- Needed: 200,000 a year of a conductor that carries a rotor's field current, 8 A continuous, from a regulator circuit to the lead of a carbon brush.
- Datum: x and y from the shaft axis, z from the underside of the plane in which the conductor lies; mm.
- Start: a copper foot, 2.5 mm wide, is soldered on top at (-15.0, 27.2), lying at 60° to x.
- End: the brush's lead, a 1.2 mm copper braid, runs along y at x = 0, z = -10.9. It must be held and soldered at y = 38, from behind.
- Next to the start, other conductors lie 2.7 mm to either side of its centre line. Further on, one occupies x = -7.4 to -4.4. Keep 1 mm away.
- All but the solder places is buried in moulded plastic, and must not move in the mould.
- Salt water may reach the brush.

The two joints lie in planes at right angles, about 11 mm apart in height, so one strip with a single bend joins them. It is 0.6 mm DC01 steel, cut and bent in a progressive die, then tinned. The bend's inner radius is 0.6 mm, one thickness.

The flat part starts 3.2 mm wide, which leaves 1.1 mm to its neighbours, and follows the 60° line. It then turns to a bend 3 mm wide at x = -11.6 to -8.6, 1.2 mm clear of the other conductor. From there the tab slants down and across to x = 0 and widens to a pad 5.6 mm high. A 1.5 mm hole there takes the 1.2 mm braid.

Two 1 mm holes, 5 mm apart, locate the strip on pins in the mould. At such a hole 2.2 x 0.6 mm remains, or 6.1 A/mm² over a very short length. The whole track loses about 0.15 W.

The part in FreeCAD (millimetres):

```python
"""Field track. Its underside, the brief's z = 0, is at z = 17.5 here; x and y are the brief's.
The board is the regulator circuit's, and a link is the copper strip that ends in the soldered foot."""

import FreeCAD as App
import Part
from FreeCAD import Vector
from math import cos, radians, sin, tan

PARTING = 17.5
PIN_NOSE = 1
TONGUE_NOSE = 16.4
TAB_SUPPORT = 21.4
BAY_ANGLE = 60
BOARD_AT = (3.1, 30.4)
LINKS = {"field": (1, -3.8)}  # the board's end, and the place across it
BRUSH_MID = 13.6
BRUSH_PITCH = 14
TAB_Y = 37.5
BRAID_HOLE = 1.5
LOWER_Z = BRUSH_MID - BRUSH_PITCH / 2
STRIP = 0.6
BEND_R = 0.6
TRACK_R = 0.5
FIELD_BEND = (-11.6, -8.6)
TAB_HALF = 2.9
TAB_H = 2.8
TONGUE_W, TONGUE_TIP = 3.2, 11.3  # the end that carries a link, from the board's middle
TRACK_TOP, TURN_Y = PARTING + STRIP, TAB_Y - BEND_R
FIELD_TAB = [(FIELD_BEND[1], PARTING - BEND_R), (FIELD_BEND[0], PARTING - BEND_R), (FIELD_BEND[0], 15.8), (-5, 8.2), (-5, LOWER_Z - TAB_H),
             (TAB_HALF, LOWER_Z - TAB_H), (TAB_HALF, LOWER_Z + TAB_H), (-2.6, LOWER_Z + TAB_H), (FIELD_BEND[1], 16.3)]  # x and z


def turn(angle, u, v):
    a = radians(angle)
    return u * cos(a) - v * sin(a), u * sin(a) + v * cos(a)


def on_tongue(name, x, side=0):
    """A point on the strip that carries a link, x from the board's middle."""
    end, y = LINKS[name]
    return turn(BAY_ANGLE, BOARD_AT[0] + end * x, BOARD_AT[1] + y + side * TONGUE_W / 2)


def tongue(name):
    return [on_tongue(name, TONGUE_TIP, side) for side in (1, -1)]


def plate(points, direction):
    return Part.Face(Part.makePolygon(points + points[:1])).extrude(direction)


def brush_strip(name, bend):
    """A track that runs straight from its link to the bend of its tab."""
    tips = tongue(name)
    left, right = [(x, tip[1] + (x - tip[0]) * tan(radians(BAY_ANGLE))) for x, tip in zip(bend, tips)]
    outline = [*tips, right, (bend[1], TURN_Y), (bend[0], TURN_Y), left]
    strip = plate([Vector(x, y, PARTING) for x, y in outline], Vector(0, 0, STRIP))
    # the sharp corners, except those on the bend line
    corners = [e for e in strip.Edges
               if e.BoundBox.ZLength > STRIP / 2 and e.CenterOfMass.y < TURN_Y - 0.01]
    strip = strip.makeFillet(TRACK_R, corners)
    for x in (TONGUE_NOSE, TAB_SUPPORT):
        strip = strip.cut(Part.makeCylinder(PIN_NOSE / 2, STRIP, Vector(*on_tongue(name, x), PARTING)))
    return strip


def tab_bend(bend):
    """The quarter turn from the track down to its tab."""
    z = PARTING - BEND_R
    outer = BEND_R + STRIP
    c = cos(radians(45))
    x = bend[0]
    track_low, track_high = Vector(x, TURN_Y, PARTING), Vector(x, TURN_Y, TRACK_TOP)
    tab_outer, tab_inner = Vector(x, TURN_Y + outer, z), Vector(x, TAB_Y, z)
    profile = Part.Wire([
        Part.LineSegment(track_low, track_high).toShape(),
        Part.Arc(track_high, Vector(x, TURN_Y + outer * c, z + outer * c), tab_outer).toShape(),
        Part.LineSegment(tab_outer, tab_inner).toShape(),
        Part.Arc(tab_inner, Vector(x, TURN_Y + BEND_R * c, z + BEND_R * c), track_low).toShape(),
    ])
    return Part.Face(profile).extrude(Vector(bend[1] - bend[0], 0, 0))


def field_tab():
    tab = plate([Vector(x, TAB_Y, z) for x, z in FIELD_TAB], Vector(0, STRIP, 0))
    corners = [e for e in tab.Edges
               if e.BoundBox.YLength > STRIP / 2 and e.CenterOfMass.z < PARTING - BEND_R - 0.01]
    tab = tab.makeFillet(TRACK_R, corners)
    return tab.cut(Part.makeCylinder(BRAID_HOLE / 2, STRIP, Vector(0, TAB_Y, LOWER_Z), Vector(0, 1, 0)))


def make_field_track():
    return brush_strip("field", FIELD_BEND).multiFuse([tab_bend(FIELD_BEND), field_tab()]).removeSplitter()


result = make_field_track()
Part.show(result)
```
